The left side of a robot's steel pedestal needs a guard that keeps feet and hot scale out of the space between its top and floor plates. Take the centre of the pedestal's top face as datum, 500 mm above the floor, with x to the right and y forward. The top plate, 28 mm thick, has its left edge at x = -345 from y = -227 to 227, then a 45° corner to (-227, 345) and a front edge at y = 345; the guard joins these edges flush with the top, and covers the front left corner as far as x = -120 and y = 560. The floor plate reaches out to x = -480, and one of its anchor bolts stands under the guard at (-300, 300). A separate plate closes the rear at y = -225, and a handle of 10 mm rod stands on the guard at (-325, 260) and (-325, 400). It takes knocks but no machine load. We need 300 a year.

The guard has to cover a top and a side, so one sheet with one bend does both, and the bend stiffens the long edge. I take 3 mm S235, which can be welded to the steel top plate. The laser cuts the inner edge to the octagon's outline, so the sheet meets the plate along three of its sides without fitting work.

The side panel hangs from a 90° bend with a 4.5 mm inside radius. Its inner face lies at x = -497.5, which clears the floor plate by 17.5 mm and lets the panel run down past it. The panel is 482.5 mm deep below the bend and ends 10 mm above the floor. At 492.5 mm its lower edge would be level with the underside of the floor plate, and a high spot in the concrete would hold the pedestal up or buckle the sheet. The sheet is 785 mm long, from the rear plate to the front edge. The front edge of the top has no flange, so nobody should stand there. The front below it is open as well, about 380 mm wide and almost 500 mm high, and feet and hot scale can get in until a cover closes it. A welded cover would shut the anchor bolt in, so the guard has eight 6.6 mm holes for M6 screws, 120 to 150 mm apart: three along the front of the top, two along the edge at x = -120 and three down the front of the side panel. They lie 20 mm in from the edges; at 12 mm the cover's weld nuts, about 11 mm wide, would run into its bends.

I ask the pedestal's designer for the cover, in 3 mm S235, with 30 mm flanges that lie inside the guard and carry the nuts. It closes the front, turns back along x = -120 and runs on 80 mm under the top plate, to within 13 mm of the pedestal's tube. If it stopped at the plate's edge, a gap of 93 mm would stay open beside the tube. It ends 10 mm above the floor, and 10 mm above the floor plate where it crosses that. It comes off when the anchor bolt has to be reached, and the robot must not run without it. The piece weighs about 13 kg.

The model, in build123d:

```python
"""Side guard."""

import math
from collections import namedtuple
from build123d import *

X, Y, Z = Vector(1, 0, 0), Vector(0, 1, 0), Vector(0, 0, 1)


def facing(way, x=0, y=0, z=0, across=None):
    """A plane through a point that looks the given way."""
    return Plane((x, y, z), across or (Y if abs(way.X) > 0.99 else X), way)


def polar(r, angle):
    return r * math.cos(math.radians(angle)), r * math.sin(math.radians(angle))


Seat = namedtuple("Seat", "on d depth above fit", defaults=(0, 8, False))
Spigot = namedtuple("Spigot", "on d outer depth fit", defaults=(False,))
Pocket = namedtuple("Pocket", "on outline depth above", defaults=(0, 8))
Groove = namedtuple("Groove", "on outline")
Track = namedtuple("Track", "on r width half depth")  # an arc of so many degrees either side of the face's x axis
Vee = namedtuple("Vee", "on angle depth length")  # along the face's x axis
ClipGroove = namedtuple("ClipGroove", "on clip")  # "on" is the flank that the circlip lies against
Mouth = namedtuple("Mouth", "on d")  # the lead-in of a bore that is cut from its other end
Spot = namedtuple("Spot", "at d above", defaults=(8,))
Drill = namedtuple("Drill", "at d depth ream point", defaults=(False, 140))
Panel = namedtuple("Panel", "outline holes folds", defaults=((), ()))
Fold = namedtuple("Fold", "start end angle panel")
Sheet = namedtuple("Sheet", "on t panel")
PITCH = {3: 0.5, 4: 0.7, 5: 0.8, 6: 1, 8: 1.25, 10: 1.5, 12: 1.75, 16: 2, 20: 2.5}
STOCK = 3  # machining stock on castings
LEAD_IN = 0.5
GROOVE_W = 3
GROOVE_DEEP = 1.5
BEND = 1.5  # inside bend radius, in sheet thicknesses


def oblong(x0, x1, y0, y1, r=None):
    return [(x, y, r) if r else (x, y) for x, y in ((x0, y0), (x1, y0), (x1, y1), (x0, y1))]


PEDESTAL = 500
TOP_HALF = 345
TOP_CUT = 118
GUARD_LEFT, GUARD_REAR, GUARD_FRONT, GUARD_T = -493, -225, 560, 3
GUARD_BEND = GUARD_T * (1 + BEND)
GUARD_GAP = 10  # between the side panel and the floor
COVER_HOLE, COVER_IN = 6.6, 20  # holes for the front cover's M6 screws, and how far they lie in from the edges
SIDE_GUARD = Sheet(facing(Z, z=-GUARD_T), GUARD_T, Panel(
    [(GUARD_LEFT, GUARD_REAR), (-TOP_HALF, GUARD_REAR), (-TOP_HALF, TOP_HALF - TOP_CUT), (TOP_CUT - TOP_HALF, TOP_HALF), (-120, TOP_HALF), (-120, GUARD_FRONT), (GUARD_LEFT, GUARD_FRONT)],
    [*((x, GUARD_FRONT - COVER_IN, COVER_HOLE) for x in (-450, -310, -170)), *((-120 - COVER_IN, y, COVER_HOLE) for y in (380, 500))],
    folds=[Fold((GUARD_LEFT, GUARD_REAR), (GUARD_LEFT, GUARD_FRONT), -90, Panel(
        oblong(0, GUARD_FRONT - GUARD_REAR, 0, PEDESTAL - GUARD_BEND - GUARD_GAP), [(GUARD_FRONT - GUARD_REAR - COVER_IN, down, COVER_HOLE) for down in (90, 240, 390)]))]))


def shape(outline):
    """A flat face: a circle (x, y, d), two circles with their tangents, or a list of corners (x, y) or (x, y, rounding)."""
    with BuildSketch(mode=Mode.PRIVATE) as flat:
        if isinstance(outline, list):
            turn = sum(a[0] * b[1] - a[1] * b[0] for a, b in zip(outline, [*outline[1:], outline[0]]))
            Polygon(*[c[:2] for c in outline][:: 1 if turn > 0 else -1], align=None)
            for x, y, *rounding in outline:
                if rounding:
                    fillet(flat.vertices().sort_by_distance((x, y, 0))[0], rounding[0])
        elif len(outline) == 3:
            with Locations(outline[:2]):
                Circle(outline[2] / 2)
        else:
            (x0, y, d0), (x1, _, d1) = outline
            angle = math.degrees(math.acos((d0 - d1) / 2 / (x1 - x0)))
            (u0, v0), (u1, v1) = polar(d0 / 2, angle), polar(d1 / 2, angle)
            with BuildLine():
                Line((x0 + u0, y - v0), (x1 + u1, y - v1))
                ThreePointArc((x1 + u1, y - v1), (x1 + d1 / 2, y), (x1 + u1, y + v1))
                Line((x1 + u1, y + v1), (x0 + u0, y + v0))
                ThreePointArc((x0 + u0, y + v0), (x0 - d0 / 2, y), (x0 + u0, y - v0))
            make_face()
    return flat.sketch.face()


def turned(outline, on=Plane.XY):
    """A body turned about the plane's normal, from corners (radius, height)."""
    return on * Solid.revolve(Plane.XZ * shape(outline), 360, Axis.Z)


def prism(outline, on, length, taper=0):
    """An outline drawn out along the plane's normal."""
    if taper:
        return Solid.extrude_taper(on * shape(outline), on.z_dir * length, taper)
    return Solid.extrude(on * shape(outline), on.z_dir * length)


def rod(on, d, start, end):
    return Solid.make_cylinder(d / 2, end - start, on.offset(start))


def arc_bar(on, inner, outer, half, start, end):
    """A piece of a ring, so many degrees either side of the plane's x axis."""
    return on * (Rot(0, 0, -half) * Solid.revolve(Plane.XZ * shape(oblong(inner, outer, start, end)), 2 * half, Axis.Z))


def tap_drill(cut):
    """Diameter and depth of the hole that is drilled for a thread."""
    pitch = cut.pitch or PITCH[cut.m]
    return round(cut.m - pitch + 0.01, 1), cut.depth + 3 * pitch


def drilled(d, depth, point=140):
    return [(d / 2, -depth), (0, -depth - d / 2 / math.tan(math.radians(point / 2)))]


def removed(cut):
    """The metal that one machined feature takes away."""
    if isinstance(cut, Seat):
        r = cut.d / 2
        mouth = [(r + LEAD_IN, cut.above), (r + LEAD_IN, 0), (r, -LEAD_IN)] if cut.fit else [(r, cut.above)]
        return [turned([(0, cut.above), *mouth, (r, -cut.depth), (0, -cut.depth)], cut.on)]
    if isinstance(cut, Spigot):
        r, over = cut.d / 2, STOCK + 1
        tip = [(r - LEAD_IN, over), (r - LEAD_IN, 0), (r, -LEAD_IN)] if cut.fit else [(r, over)]
        return [turned([*tip, (r, -cut.depth), (cut.outer / 2, -cut.depth), (cut.outer / 2, over)], cut.on)]
    if isinstance(cut, Pocket):
        return [prism(cut.outline, cut.on.offset(-cut.depth), cut.depth + cut.above)]
    if isinstance(cut, Groove):
        way = shape(cut.outline).outer_wire()
        return [Solid.extrude(cut.on.offset(1) * Face(way.offset_2d(GROOVE_W / 2), [way.offset_2d(-GROOVE_W / 2)]), cut.on.z_dir * (-1 - GROOVE_DEEP))]
    if isinstance(cut, Track):
        return [arc_bar(cut.on, cut.r - cut.width / 2, cut.r + cut.width / 2, cut.half, -cut.depth, STOCK + 1)]
    if isinstance(cut, Vee):
        half = (cut.depth + 1) * math.tan(math.radians(cut.angle / 2))
        return [cut.on * prism([(-half, 1), (0, -cut.depth), (half, 1)], facing(X, x=-cut.length / 2), cut.length)]
    if isinstance(cut, ClipGroove):
        return [turned(oblong(cut.clip.groove / 2, cut.clip.d - cut.clip.groove / 2, 0, cut.clip.slot), cut.on)]
    if isinstance(cut, Mouth):
        return [turned([(0, 0), (cut.d / 2 + LEAD_IN, 0), (cut.d / 2 - LEAD_IN, -2 * LEAD_IN), (0, -2 * LEAD_IN)], cut.on)]
    if isinstance(cut, Spot):
        return [rod(p, cut.d, 0, cut.above) for p in cut.at]
    if isinstance(cut, Drill):
        if cut.d > 25:  # bored, with a flat floor
            return [rod(p, cut.d, -cut.depth, 1) for p in cut.at]
        return [turned([(0, 1), (cut.d / 2, 1), *drilled(cut.d, cut.depth, cut.point)], p) for p in cut.at]
    core, depth = tap_drill(cut)
    return [turned([(0, 1), (cut.m / 2, 1), (cut.m / 2, -cut.depth), (core / 2, -cut.depth), *drilled(core, depth)], p) for p in cut.at]


def machine(cuts):
    """Cuts machined features from the part that is being built."""
    for cut in cuts:
        add(removed(cut), mode=Mode.SUBTRACT, clean=False)


def panel_face(panel):
    with BuildSketch(mode=Mode.PRIVATE) as flat:
        add(shape(panel.outline))
        for hole in panel.holes:
            add(shape(hole), mode=Mode.SUBTRACT)
    return flat.sketch.faces().sort_by(SortBy.AREA)[-1]


def fold_line(fold):
    """A frame on a fold's edge: x along it, y pointing off the panel."""
    (x0, y0), (x1, y1) = fold.start, fold.end
    return Pos(x0, y0) * Rot(0, 0, math.degrees(math.atan2(y1 - y0, x1 - x0)))


def leaves(panel, t, where):
    """The flat panels and the bends of a folded sheet."""
    out = [where * Solid.extrude(panel_face(panel), (0, 0, t))]
    for fold in panel.folds:
        edge, h = where * fold_line(fold), t * (1 + BEND) if fold.angle > 0 else -t * BEND
        cut_edge = Plane.XZ * shape(oblong(0, math.dist(fold.start, fold.end), 0, t))
        out.append(edge * Solid.revolve(cut_edge, abs(fold.angle), Axis((0, 0, h), X * fold.angle)))
        out += leaves(fold.panel, t, edge * Pos(0, 0, h) * Rot(fold.angle, 0, 0) * Pos(0, 0, -h))
    return out


sheet = SIDE_GUARD
cuts = ()

with BuildPart() as part:
    add(leaves(sheet.panel, sheet.t, sheet.on.location))
    machine(cuts)

result = part.part
```
